This plate carries the finger pivots and thumb drive of a robot hand. X runs from the wrist face to the fingers, Z toward the thumb, Y toward the palm; points are (X, Z) in mm.

- Wrist block, posts and the middle finger's root touch its inner face, Y 8; the thumb drive touches its outer face, Y 10.
- Countersunk M2 screws from outside: wrist block (5.9, −17.2), (18.5, −17.6), (18.6, −37); posts (42, 1.8), (30, −62); middle finger's root (78.5, −19.5).
- Finger bearings, 5 × 1.5: (75, 0), (75, −40), (60, −60); 48 N each, in plane.
- Pinion bearing, 4 × 1.2, fitted from inside: (10.7, −27.5).
- Thumb drive's M2 screws: (18.4, −26), (43, −16), (43, −28). Its motor block dips through the plate at X 22.4 to 39.4, Z −31 to −11.9; above that its gear case does, at X 19.9 to 33.8.
- Rocker, 5.4 wide, at Y 5.6 to 7.1: pivot (53, −20), stopped at 1.2° and 32.7° from X.
- Links reaching Y 5.55 need backing at (53, 0), (53, −40), (45, −40), (45, −60) while pins are pressed.
- Bent fingers' arms pass 5 mm beside their pivots, with the index finger spread up to 13° toward the thumb, the ring finger 15° and the little finger 31° away from it.
- Each finger's rope pulley, 21 across and centred on its knuckle at Y 0, reaches through the plate's level 7.2 to 9.6 mm from the finger's middle, on the side away from the thumb.
- Five a year.

The neighbours fix both faces, so the plate is 2 mm thick. That just takes a finger bearing: a seat 1.5 deep from outside, and a 0.5 mm shoulder. At 48 N the seat sees 48 / (5 × 1.5) = 6.4 MPa, so 6061-T6 is strong enough, and five a year are milled from plate.

The outer face comes first, with outline, holes and finger seats. The inner face then gets everything that stands proud: a boss that holds the rocker at its level, two 3 mm studs that stop it, and four more that end 0.1 mm behind the links and take the force when their pins are pressed.

Each finger pivot sits in a lug. On the side that the finger spreads to, the lug is cut back to 4.55 mm from the pivot, so that the bent finger's arm can pass; about 2 mm of metal stays between the cut and the seat. The notch for the thumb's motor block leaves 0.3 mm at each side. Its end toward the thumb lies at Z −10.5, for the sake of its 1.6 mm corner: with the end at Z −11.5, that would overlap the block's square corner at (39.4, −11.9) by 0.17 mm, and the thumb drive couldn't seat. At Z −10.5 the corner leaves 0.28 mm.

The model, in build123d:

```python
"""Palm plate. Two studs stop the rocker at the ends of the spread; four more back the links while their pins are pressed."""

from collections import namedtuple
from math import acos, cos, radians, sin, tan
from build123d import *

PITCH = 20
KNUCKLES = {"index": (75, 0), "middle": (85, -PITCH), "ring": (75, -2 * PITCH), "little": (60, -3 * PITCH)}
SPREAD = {"index": 13, "ring": 15, "little": 31}
PIN = 2
SHAFT = 1.5
Bearing = namedtuple("Bearing", "name bore outside width seat shoulder track")
SMALL = Bearing("Small bearing", SHAFT, 4, 1.2, 3.99, 3.3, 2.55)  # 681X, 33 N at rest: fingertips and spread pinion
PIVOT = Bearing("Pivot bearing", PIN, 5, 1.5, 4.99, 4.3, 3.3)  # 682, 50 N: spread pivots, thumb side of the knuckles
CLEARANCE = {1.6: 1.8, 2: 2.2, 3: 3.4}
SUNK_HEAD = {1.6: 3.6, 2: 4.5}
BACKLASH = 0.02
SPREAD_PINION, SPREAD_SECTOR = (0.5, 6, 0.45, 25, 4.24, BACKLASH), (0.5, 256, -0.45, 25, 128.64, 2 * BACKLASH)
SMALL_LEAD = 0.15
LEVERS = {"index": (22,), "middle": (), "ring": (22, 30), "little": (15,)}
FIXED_SCREW_X = -6.5
ROCKER_AT = (53, -PITCH)
LINK_R = 2.7
LINK_T = 1.5
ROCKER_Y = 5.6
LINK_SEAT = 2
ROCKER_STOPS = (32.7, 1.2)
ROCKER_STOP_ARM = 7.5
PLATE_STUD_D = 3
PLATE_STUD_Y = 5.65
SPREAD_ANGLE = 11
PALM_Y = (8, 10)
LUG_R, LUG_RELIEF = 4.5, (-4.6, 6, 4.55, 9, 1.6)  # the relief is the room of a fork's arm, spread and fully bent
PALM_WRIST_EDGE = [(47.6, -66, 1), (26, -66, 8), (16.5, -59, 3), (16.5, -39, 1.6), (3.2, -39, 1), (3.2, -14.6, 1), (22.1, -14.6, 1),
                   (22.1, -33.5, 1.6), (39.7, -33.5, 1.6), (39.7, -10.5, 1.6), (34.2, -10.5, 1), (34.2, 5, 1)]  # at -10.5 the notch's round corner clears the motor block's square one
PALM_HOLES = [(30, -49, 13), (47, -8, 7)]  # lightening holes
POSTS = [(42, 1.8), (30, -62)]
BLOCK_PALM_SCREWS = [(5.9, -17.2), (18.5, -17.6), (18.6, -37)]
FOOT_SCREWS = [(18.4, -26), (43, -16), (43, -28)]


def polar(r, angle, about=(0, 0)):
    return about[0] + r * cos(radians(angle)), about[1] + r * sin(radians(angle))


def pitch_r(gear):
    return gear[0] * gear[1] / 2


def centres(a, b):
    return pitch_r(a) + pitch_r(b)


SPREAD_AT = polar(centres(SPREAD_PINION, SPREAD_SECTOR), 180 - SPREAD_ANGLE, KNUCKLES["ring"])
LEVER_PINS = {name: [(x - arm, z) for arm in LEVERS[name]] for name, (x, z) in KNUCKLES.items()}


def outline(points):
    """A polygon; a third number rounds that corner."""
    corners = [Vector(p[0], p[1]) for p in points]
    runs = []
    for k, (corner, p) in enumerate(zip(corners, points)):
        a, b = (corners[k - 1] - corner).normalized(), (corners[(k + 1) % len(corners)] - corner).normalized()
        if len(p) > 2:
            half = acos(a.dot(b)) / 2
            runs.append((corner + a * (p[2] / tan(half)), corner + (a + b).normalized() * (p[2] / sin(half) - p[2]), corner + b * (p[2] / tan(half))))
        else:
            runs.append((corner,))
    return closed(runs)


def closed(runs):
    """The face inside points and three-point arcs, joined by straight lines."""
    edges = []
    for run, following in zip(runs, runs[1:] + runs[:1]):
        if len(run) == 3:
            edges.append(Edge.make_three_point_arc(*run))
        if (Vector(run[-1]) - Vector(following[0])).length > 1e-5:
            edges.append(Edge.make_line(run[-1], following[0]))
    face = Face(Wire(edges))
    return face if face.normal_at().Z > 0 else -face


def rect(u0, u1, v0, v1, r=0):
    return outline([(u, v, r)[:3 if r else 2] for u, v in ((u0, v0), (u1, v0), (u1, v1), (u0, v1))])


WAYS = {"x": Vector(1, 0, 0), "y": Vector(0, 1, 0), "z": Vector(0, 0, 1)}


def spot(at, level, axis):
    return Vector({"x": (level, at[0], at[1]), "y": (at[0], level, at[1]), "z": (at[0], at[1], level)}[axis])


def pad(sketch, start, end, axis="z", mode=Mode.ADD):
    plane = {"x": Plane.YZ, "y": Plane.XZ, "z": Plane.XY}[axis]
    extrude(sketch.moved(Location(WAYS[axis] * start) * plane.location), amount=abs(end - start), dir=WAYS[axis] * (end - start), mode=mode)


def pocket(sketch, start, end, axis="z"):
    pad(sketch, start, end, axis, Mode.SUBTRACT)


def turned(profile, mouths=((0, 0, 0),), way=(0, 0, 1), mode=Mode.ADD):
    """Revolves (radius, depth) points about lines that run from the mouths along way."""
    shape = Solid.revolve(outline(profile).moved(Plane.XZ.location), 360, Axis.Z)
    add([shape.moved(Plane(mouth, z_dir=way).location) for mouth in mouths], mode=mode)


def hole(profile, places, mouth, floor, axis, mode=Mode.SUBTRACT):
    turned(profile, [spot(p, mouth, axis) for p in places], WAYS[axis] * (floor - mouth), mode)


def bore(places, d, mouth, floor, axis="z", lead=0):
    depth = abs(floor - mouth)
    entry = [(d / 2 + lead, 0), (d / 2, lead)] if lead else [(d / 2, 0)]
    hole([(0, 0), *entry, (d / 2, depth), (0, depth)], places, mouth, floor, axis)


def boss(places, d, foot, top, axis="z", lead=0):
    height = abs(top - foot)
    end = [(d / 2, height - lead), (d / 2 - lead, height)] if lead else [(d / 2, height)]
    hole([(0, 0), (d / 2, 0), *end, (0, height)], places, foot, top, axis, Mode.ADD)


def sunk(places, d, mouth, floor, axis="z"):
    bore(places, CLEARANCE[d], mouth, floor, axis, (SUNK_HEAD[d] - CLEARANCE[d]) / 2)


def bearing_seat(size, places, mouth, through, axis="z"):
    bore(places, size.seat, mouth, mouth + (size.width if through > mouth else -size.width), axis, SMALL_LEAD)
    bore(places, size.shoulder, mouth, through, axis)


def knuckle_edge():
    """The palm plates' edge from the index finger to the little one: four lugs, and notches for the pulleys."""
    def lug(name):
        x, z = KNUCKLES[name]
        return [(x + LUG_R - 0.4, z + LUG_R, 4), (x + LUG_R - 0.4, z - LUG_R, 4)]

    def notch(name, x):
        z = KNUCKLES[name][1]
        return [(x, z - LUG_R, 3), (x, z - PITCH + LUG_R, 3)]

    x, z = KNUCKLES["little"]
    return [(62, 5), *lug("index"), *notch("index", 67), *lug("middle"), *notch("middle", 68), *lug("ring"), *notch("ring", 53), *lug("little"),
            (x - 4.5, z - LUG_R, 2), (x - 9, z - 1.5, 1.6), (x - 12.4, z - 1.5, 1.6)]


def palm_plate(wrist_edge, side, block_screws):
    inner, outer = side * PALM_Y[0], side * PALM_Y[1]
    pad(outline(knuckle_edge() + wrist_edge), inner, outer, "y")
    bearing_seat(PIVOT, [KNUCKLES[name] for name in SPREAD], outer, inner, "y")
    bearing_seat(SMALL, [SPREAD_AT], inner, outer, "y")
    sunk([*POSTS, *block_screws], 2, outer, inner, "y")


def fixed_screw():
    return KNUCKLES["middle"][0] + FIXED_SCREW_X, KNUCKLES["middle"][1] + 0.5


stops = [polar(LINK_R + PLATE_STUD_D / 2, a + side * 90, polar(ROCKER_STOP_ARM, a, ROCKER_AT)) for a, side in zip(ROCKER_STOPS, (1, -1))]
rear, front, near, far, corner = LUG_RELIEF
with BuildPart() as part:
    palm_plate(PALM_WRIST_EDGE, 1, BLOCK_PALM_SCREWS + [fixed_screw()])
    for name, angle in SPREAD.items():
        side = 1 if name == "index" else -1
        pocket(rect(rear, front, side * near, side * far, corner).moved(Pos(*KNUCKLES[name]) * Rot(0, 0, side * angle)), *PALM_Y, "y")
    bore(FOOT_SCREWS, 2, *PALM_Y, "y")  # M2
    boss([ROCKER_AT], 2 * LINK_R, PALM_Y[0], ROCKER_Y + LINK_T + 0.05, "y")
    boss(stops + sum(LEVER_PINS.values(), []), PLATE_STUD_D, PALM_Y[0], PLATE_STUD_Y, "y")
    bore([ROCKER_AT], LINK_SEAT, ROCKER_Y, PALM_Y[1], "y")
    for x, z, d in PALM_HOLES:
        bore([(x, z)], d, *PALM_Y, "y")

result = part.part
```
